At each end of a machine's stand, two legs need tying together near the floor. The legs are square stainless 304 tubes, 30 x 30 x 1.5 mm, with 332 mm between their inner faces. The tie's centre line lies 58 mm above the floor and in line with the legs' centres. Halfway along, it also takes the end of a lengthwise tube, 30 x 30, that meets it square from inside the stand. Nothing may stand out beyond the legs' outer faces. The worst case is a 60 N sideways knock on the machine's front, almost straight above one pair of legs, which puts up to 8 N m of bending into each end of this part. The stand is wiped with water and alcohol in a clean room. We need 80 a year, two per stand.

The part joins three tubes and carries very little, so the joints decide its section. A 30 x 30 x 1.5 mm square tube in stainless 304 matches the legs: its faces lie flush with theirs, the wall thicknesses are equal for welding, and the lengthwise tube meets a face of its own width. That face and the legs' are flat over only 26 mm, between their 2 mm corners, so the welds along those corners are filled with rod.

Strength is ample: 8000 N mm on a section modulus of about 1,500 mm³ is under 6 MPa.

It is sawn square to 332 mm, the distance between the legs. There are no holes or end preparations. The welds close both ends, so wiping water stays out, and 304 needs no paint.

CAD program (build123d, mm):

```python
"""End brace, lying along x. The origin is in the middle of the tube, 58 mm above the floor."""

from build123d import *

TUBE, TUBE_WALL, TUBE_R = 30, 1.5, 2
STAND_W = 392
INNER_W = STAND_W - 2 * TUBE
length = INNER_W
mitred = False

with BuildPart() as tube:
    with BuildSketch(Plane.YZ):
        RectangleRounded(TUBE, TUBE, TUBE_R)
        RectangleRounded(TUBE - 2 * TUBE_WALL, TUBE - 2 * TUBE_WALL, TUBE_R - TUBE_WALL, mode=Mode.SUBTRACT)
    extrude(amount=length / 2, both=True)
    if mitred:
        with BuildSketch():
            Trapezoid(length + 2, TUBE + 2, 45)
        extrude(amount=TUBE, both=True, mode=Mode.INTERSECT)

result = tube.part
```
